A compressor's pressure switch, with the regulator and gauges attached to it, stands on a single pipe on top of the air tank. The pipe also carries the air between tank and switch. Design that pipe. Heights are from the top of the tank's outside.

- The tank wall is steel, 2.5 mm thick, with a 14 mm hole for this part.
- The switch has a G3/8 female port that faces down. Its mouth is at 42 mm and its thread is 10 mm deep.
- The controls weigh about 1 kg.
- Air passage: at least 6 mm clear. Pressure: up to 9.5 bar.
- The joint to the tank is permanent and airtight. The one to the switch can be undone.
- We need 20,000 a year.

It must weld to the tank and carry a clean thread, so it is turned from mild steel P235S bar.

At the foot a 13.8 mm spigot, 2 mm long, drops into the 14 mm hole and centres the pipe. It is shorter than the wall is thick, so it does not stand proud inside. The 20 mm body rests on the shell and gives the weld a shoulder.

The body ends at 38.5 mm. A 14.4 mm thread relief follows up to 41.65 mm, just below the switch's mouth, so the switch can be screwed fully down. The G3/8 thread ends at 51.5 mm: 9.5 mm lies in the port and 0.5 mm stays free at its floor.

An 8 mm bore exceeds the 6 mm asked and leaves 3.2 mm of wall at the relief, the thinnest place above the shell. The thread is masked when the tank is powder-coated.

CAD program (OpenSCAD, mm):

```openscad
// Standpipe.

$fn = 96;

G38 = 16.66;
STANDPIPE_H = 38.5;
SPIGOT_L = 2;
SPIGOT = 14;

// Outside of a port's boss from the shell's skin at z = 0: spigot, shoulder, chamfered top.
function boss_outline(spigot_d, d, height) =
    let (spigot = spigot_d / 2 - 0.1)
    [[spigot, -SPIGOT_L], [spigot, 0], [d / 2, 0], [d / 2, height - 0.5], [d / 2 - 0.5, height]];

STANDPIPE_BORE = 8;
RELIEF = [14.4, 3.15];
STANDPIPE = concat(
    boss_outline(SPIGOT, 20, STANDPIPE_H),
    [
        [RELIEF[0] / 2, STANDPIPE_H],
        [RELIEF[0] / 2, STANDPIPE_H + RELIEF[1]],
        [G38 / 2, STANDPIPE_H + RELIEF[1]],
        [G38 / 2, STANDPIPE_H + 12],
        [G38 / 2 - 1, STANDPIPE_H + 13]
    ]
);

module standpipe(outline, bore) {
    rotate_extrude()
        polygon(concat(
            [[bore / 2, outline[0][1]]],
            outline,
            [[bore / 2, outline[len(outline) - 1][1]]]
        ));
}

standpipe(STANDPIPE, STANDPIPE_BORE);
```
